Design the front of the hidden chamber in a ball-drop toy, with the opening that lets the ball out. Datum: the panel's chamber-side face, the tray floor and the centre line.

- Side walls: inner faces at ±68. Full-height grooves, 5.2 mm wide and 5.5 mm deep, are centred 2.5 mm in front of the datum face.
- Roof: underside 83 mm above the floor, glued to the panel.
- Behind the panel, two guide walls end against it with their inner faces at ±34. A ramp between them ends 1.2 mm above the floor.
- There is 20 mm of room in front.

Balls are 46 mm and must pass freely, even along a guide. They land with their centres at least 64.5 mm behind the datum face and about 33 mm up. A child looking down at 50° or steeper must not see them there. Fingers may pull any edge forward with 90 N. The surface gets chewed and wiped. Quantity: 20,000 a year.

The opening has to pass the ball but hide where it lands. I make it 68 mm wide, in line with the guides, and 64 mm high under a round arch. A ball leaving the ramp tops out at 47 mm, so 17 mm stays free above it. The jambs are straight up to 30 mm, above the ball's centre, so it also passes when it hugs one side. From the crown, the steepest line of sight to a landed ball is about 41°. There is no sill to stop the ball.

The panel is 6 mm birch plywood, routed with outline and arch in one cut, then painted ochre. Its ends are rebated to tongues 5 mm thick and 5 mm long. The weakest place is the 19 mm crown: 90 × 136/4 / (19 × 6²/6) = 27 MPa between the side walls, without counting any help from the roof or the guides. Birch plywood takes about 50 MPa along its face grain but only about 30 across it, so the face grain must run from side wall to side wall. The arch is eased to 1 mm on both faces for fingers.

CAD program (CadQuery, mm):

```python
"""Doorway panel. It has its chamber-side face and its tongues on y = 0, and its shoulders on the outer face."""

import cadquery as cq

THIN = 6
EASE_R = 1
TONGUE_T, TONGUE_L = 5, 5  # rebated to this thickness, so that the fit is the same on any sheet
INNER_WIDTH = 136
WALL_H = 83
ARCH_W = 68
ARCH_H = 64
PANEL_W = INNER_WIDTH + 2 * TONGUE_L
FROM_EDGE = (True, False, False)


def tongue_tips(panel):
    """The edge that leads each tongue into its groove."""
    return panel.edges("|Z").edges("<X or >X").edges("<Y")


panel = cq.Workplane("XZ").box(INNER_WIDTH, WALL_H, THIN, centered=FROM_EDGE)
tongues = cq.Workplane("XZ").box(PANEL_W, WALL_H, TONGUE_T, centered=FROM_EDGE)
arch = cq.Workplane("XZ").slot2D(2 * ARCH_H, ARCH_W, 90).extrude(THIN)
panel = panel.union(tongues).cut(arch)
panel = panel.edges("%CIRCLE").fillet(EASE_R)  # runs on down the jambs
panel = tongue_tips(panel).fillet(EASE_R)

result = panel
```
